We need the front end of a drone's body, 24 a year. Datum: centre plane x 0, wing leading edge y 0 (aft positive), floor z 0.

- It closes the body ahead of y -310, where the section is 128 wide and runs from z 85 to 198. The nose point is at y -482, z 104.
- The next shell's lip enters 6 mm at that joint; its outline lies 7.2 under the skin.
- A 1.7 kg battery, 68 x 68, slides in from behind with its top at z 174. Its front end lies at y -368, with 0.5 mm of play between it and its stop, and 3 mm left below it for swelling.
- An air probe's holder has a spigot 8 across and 10 long, pointing aft from y -352 at z 65. Two 2.4 mm hoses run from it up into the body.
- Cooling air enters underneath: 600 mm² at least, with no gap wider than 6 mm.

The skin is matte black and reaches 60 °C in the sun.

Double curvature outside and a battery guide inside suit one powder print in PA12, painted, with the bond faces masked. The skin is 0.8 mm. A 2 mm ring frame at the rear joint takes the next shell's lip.

Two runners, 1.6 mm thick, lead the pack in. Their tops lie at z 103, 3 mm under it, and slope down at the rear so that its edge can't catch. Two 2 mm walls stop it at y -368.5.

The probe sits below the belly in a small nacelle on a streamlined mast 10 mm wide. Its socket is 8.2 mm across for glue, and a 6 x 16 mm slot takes both hoses up. Over the mast the keel is filled to z 89, because the thin skin alone would flex there.

Eight slots of 5 x 18 mm give about 680 mm² of inlet. Ribs behind the bars between them bear a finger's push.

CAD program (FreeCAD, mm):

```python
"""Nose shell."""

import math
import FreeCAD as App
import Part
from FreeCAD import Vector

GLUE = 0.2  # play across a bonded seat
LEAD_IN = 0.6
BODY = [
    (-482, 0, 104, 104, 104),
    (-465, 17, 136, 92, 119),
    (-430, 34, 160, 88, 130),
    (-380, 50, 180, 86, 139),
    (-310, 64, 198, 85, 146),
    (-180, 77, 217, 82, 151),
    (-24, 89, 228, 79, 152),
    (100, 92, 227, 78, 149),
    (230, 86, 217, 79, 145),
    (350, 75, 205, 82, 141),
    (470, 60, 190, 87, 136),
    (600, 44, 171, 91, 130),
    (724, 28, 151, 95, 123),
]
NOSE_Y = BODY[0][0]
TAIL_Y = BODY[-1][0]
BODY_FULL = 2.2  # of the sections; 2 would be an ellipse
BODY_WALL = 0.8
SEAMS = (-310, -24, 353)  # y of the joints along the whole body; this part ends at the first
FRAME, FRAME_DEPTH, SPIGOT, SPIGOT_WALL = 2, 7, 6, 1.8  # ring frames and spigots
VENT = (5, 18, 2.4)
VENT_X = (-15, -5, 5, 15)
VENT_PITCH = 24
VENT_RIB = 5
INLET_Y = -398
PROBE_Z = 65
MAST_Y = -352
MAST_LENGTH = 40
HOLDER_D = 10
HOLDER_SPIGOT_D = 8
HOLDER_SPIGOT = 10
BATTERY = (68, 214, 68)
BATTERY_Y = -261
BATTERY_STOP, RUNNER_X, RUNNER_T, RUNNER_GAP = BATTERY_Y - BATTERY[1] / 2 - 0.5, 16, 1.6, 3  # two runners lead its front end to a stop in the nose, with room for a swollen pack
TRAY_Z = 174


def block(x0, x1, y0, y1, z0, z1):
    return Part.makeBox(x1 - x0, y1 - y0, z1 - z0, Vector(x0, y0, z0))


def slab(y0, y1):
    """Everything between two stations of the body."""
    return block(-400, 400, y0, y1, -50, 400)


def polygon_face(points):
    return Part.Face(Part.makePolygon([Vector(*p) for p in [*points, points[0]]]))


def socket(d, mouth, floor):
    """A bore with a lead-in at its mouth."""
    way = floor - mouth
    outline = [(0, 0, -1), (d / 2 + LEAD_IN, 0, -1), (d / 2 + LEAD_IN, 0, 0), (d / 2, 0, LEAD_IN), (d / 2, 0, way.Length), (0, 0, way.Length)]
    bore = polygon_face(outline).revolve(Vector(0, 0, 0), Vector(0, 0, 1), 360)
    return bore.transformed(App.Placement(mouth, App.Rotation(Vector(0, 0, 1), way)).toMatrix())


def pad(origin, width, height, radius, depth):
    """A rounded rectangle about the origin given, drawn out upwards."""
    x, y = width / 2 - radius, height / 2 - radius
    corners = [(x, y, 0), (-x, y, 90), (-x, -y, 180), (x, -y, 270)]
    arcs = [Part.makeCircle(radius, origin + Vector(cx, cy, 0), Vector(0, 0, 1), a, a + 90) for cx, cy, a in corners]
    edges = []
    for arc, following in zip(arcs, arcs[1:] + arcs[:1]):
        edges += [arc, Part.makeLine(arc.Vertexes[-1].Point, following.Vertexes[0].Point)]
    return Part.Face(Part.Wire(edges)).extrude(Vector(0, 0, depth))


def paired(*shapes):
    """Port features and their starboard twins."""
    return [*shapes, *(shape.mirror(Vector(0, 0, 0), Vector(1, 0, 0)) for shape in shapes)]


def batten(knots, rows):
    """A spline sprung through rows of sizes: gives the row at any place between the knots."""
    columns = range(len(rows[0]))
    bends = [[0.0 for _ in columns] for _ in rows]
    for _ in range(30):
        for k in range(1, len(rows) - 1):
            a, b = knots[k] - knots[k - 1], knots[k + 1] - knots[k]
            for i in columns:
                turn = (rows[k + 1][i] - rows[k][i]) / b - (rows[k][i] - rows[k - 1][i]) / a
                bends[k][i] = (6 * turn - a * bends[k - 1][i] - b * bends[k + 1][i]) / (2 * (a + b))

    def row(t):
        k = max(1, min(sum(knot <= t for knot in knots), len(knots) - 1))
        step = knots[k] - knots[k - 1]
        a, b = (knots[k] - t) / step, (t - knots[k - 1]) / step
        return [a * rows[k - 1][i] + b * rows[k][i] + ((a**3 - a) * bends[k - 1][i] + (b**3 - b) * bends[k][i]) * step**2 / 6 for i in columns]

    return row


def streamline(rows):
    """The batten of a body with a round nose: it runs by the root of the distance from the nose."""
    row = batten([math.sqrt(r[0] - rows[0][0]) for r in rows], [r[1:] for r in rows])
    return lambda y: row(math.sqrt(y - rows[0][0]))


BODY_LINES = streamline(BODY)


def body_row(y, inset=0.0):
    """Half width, crown, keel and widest line at a station, so far under the skin."""
    (half, crown, keel, mid), ahead = BODY_LINES(y), BODY_LINES(y + 0.1)
    steep = [inset * math.hypot(1, (b - a) / 0.1) for a, b in zip((half, crown, keel), ahead)]
    return half - steep[0], crown - steep[1], keel + steep[2], mid


def oval(y, row, full, count=24):
    half, crown, keel, mid = row
    points = []
    for k in range(count):
        across, up = math.sin(2 * math.pi * k / count), -math.cos(2 * math.pi * k / count)
        size = (abs(across) ** full + abs(up) ** full) ** (-1 / full)
        points.append(Vector(half * across * size, y, mid + (crown - mid if up > 0 else mid - keel) * up * size))
    curve = Part.BSplineCurve()
    curve.interpolate(Points=points, PeriodicFlag=True, Parameters=[float(k) for k in range(count + 1)])
    return Part.Wire([curve.toShape()])


def body_section(y, inset=0.0):
    return oval(y, body_row(y, inset), BODY_FULL)


def hull(inset=0.0):
    """The outer shape of the whole body, of which this part is the front; with an inset, the room in it."""
    first, last, count = 2.2 * math.sqrt(inset) + 0.5, math.sqrt(TAIL_Y + inset - NOSE_Y), 40
    sections = [body_section(NOSE_Y + (first + (last - first) * k / count) ** 2, inset) for k in range(count + 1)]
    return Part.makeLoft(sections, True, False, False, 8)


def window(y, inset, y0, y1):
    """The opening in the ring frame at a station."""
    return Part.Face(body_section(y, inset)).translated(Vector(0, y0 - y, 0)).extrude(Vector(0, y1 - y0, 0))


def streamline_plan(length, width, z0, z1, blunt=3):
    """A strut that is pointed fore and aft, about the origin."""
    corners = [Vector(blunt / 2, -length / 2, z0), Vector(blunt / 2, length / 2, z0), Vector(-blunt / 2, length / 2, z0), Vector(-blunt / 2, -length / 2, z0)]
    edges = [
        Part.Arc(corners[0], Vector(width / 2, 0, z0), corners[1]).toShape(),
        Part.makeLine(corners[1], corners[2]),
        Part.Arc(corners[2], Vector(-width / 2, 0, z0), corners[3]).toShape(),
        Part.makeLine(corners[3], corners[0]),
    ]
    return Part.Face(Part.Wire(edges)).extrude(Vector(0, 0, z1 - z0))


def ring_frame(y0, y1, depth=FRAME_DEPTH, at=None):
    return slab(y0, y1).cut(window((y0 + y1) / 2 if at is None else at, depth, y0 - 1, y1 + 1))


def seam_frame(y, way, spigot):
    """The ring frame at a seam, in the shell that lies on that side of it."""
    return ring_frame(*sorted((y - way * 2, y + way * FRAME)), FRAME_DEPTH + (GLUE + SPIGOT_WALL) * spigot, y)


def vents(y):
    """Cooling slots in the keel."""
    return [pad(Vector(x, y + row * VENT_PITCH / 2, 70), *VENT, 27) for x in VENT_X for row in (-1, 1)]


def vent_ribs(y):
    """Ribs behind the bars between the slots, so that they bear a finger."""
    top, bars = body_row(y)[2] + VENT_RIB, [(a + b) / 2 for a, b in zip(VENT_X, VENT_X[1:])]
    return [block(-40, 40, y - 1, y + 1, 0, top + 3), *(block(x - 1, x + 1, y - VENT_PITCH - 4, y + VENT_PITCH + 4, 0, top) for x in bars)]


seam, hose_y = SEAMS[0], MAST_Y + MAST_LENGTH / 2
runner_end, runner_top = seam - SPIGOT - 2, TRAY_Z - BATTERY[2] - RUNNER_GAP
ramp = [(BATTERY_STOP - 1, 0), (runner_end, 0), (runner_end, runner_top - 6), (runner_end - 12, runner_top), (BATTERY_STOP - 1, runner_top)]
runner = polygon_face([(RUNNER_X, y, z) for y, z in ramp]).extrude(Vector(RUNNER_T, 0, 0))
stop = block(RUNNER_X, 100, BATTERY_STOP - FRAME, BATTERY_STOP, 0, TRAY_Z - BATTERY[2] / 2)
guide = runner.fuse(stop).removeSplitter()
doubler = block(-RUNNER_X - 1, RUNNER_X + 1, MAST_Y - 8, seam - 1, 0, 89)  # over the mast

# the probe's nacelle
nose = Vector(HOLDER_D / 2 + 1, MAST_Y, PROBE_Z)
tail = Vector(1, MAST_Y + MAST_LENGTH, PROBE_Z)
side = Part.Arc(nose, Vector(6.5, hose_y, PROBE_Z), tail).toShape()
rest = Part.makePolygon([tail, Vector(0, MAST_Y + MAST_LENGTH, PROBE_Z), Vector(0, MAST_Y, PROBE_Z), nose])
nacelle = Part.Face(Part.Wire([side, *rest.Edges])).revolve(Vector(0, 0, PROBE_Z), Vector(0, 1, 0), 360)
mast = streamline_plan(MAST_LENGTH - 5, 10, PROBE_Z, PROBE_Z + 30, 1.5).translated(Vector(0, hose_y - 1, 0))  # its mast

shell = nacelle.fuse(mast).fuse(hull().common(slab(NOSE_Y - 1, seam)))
room = hull(BODY_WALL).common(slab(NOSE_Y, seam + 1))
shell = shell.cut(room.cut([seam_frame(seam, -1, False), doubler, *vent_ribs(INLET_Y), *paired(guide)]))
shell = shell.cut(socket(HOLDER_SPIGOT_D + GLUE, Vector(0, MAST_Y, PROBE_Z), Vector(0, MAST_Y + HOLDER_SPIGOT + 0.5, PROBE_Z)))
shell = shell.cut(pad(Vector(0, hose_y - 3, PROBE_Z - 2), 6, 16, 2, 30))  # way for the two hoses
shell = shell.cut(vents(INLET_Y))  # cooling air enters here

result = shell.removeSplitter()
Part.show(result)
```
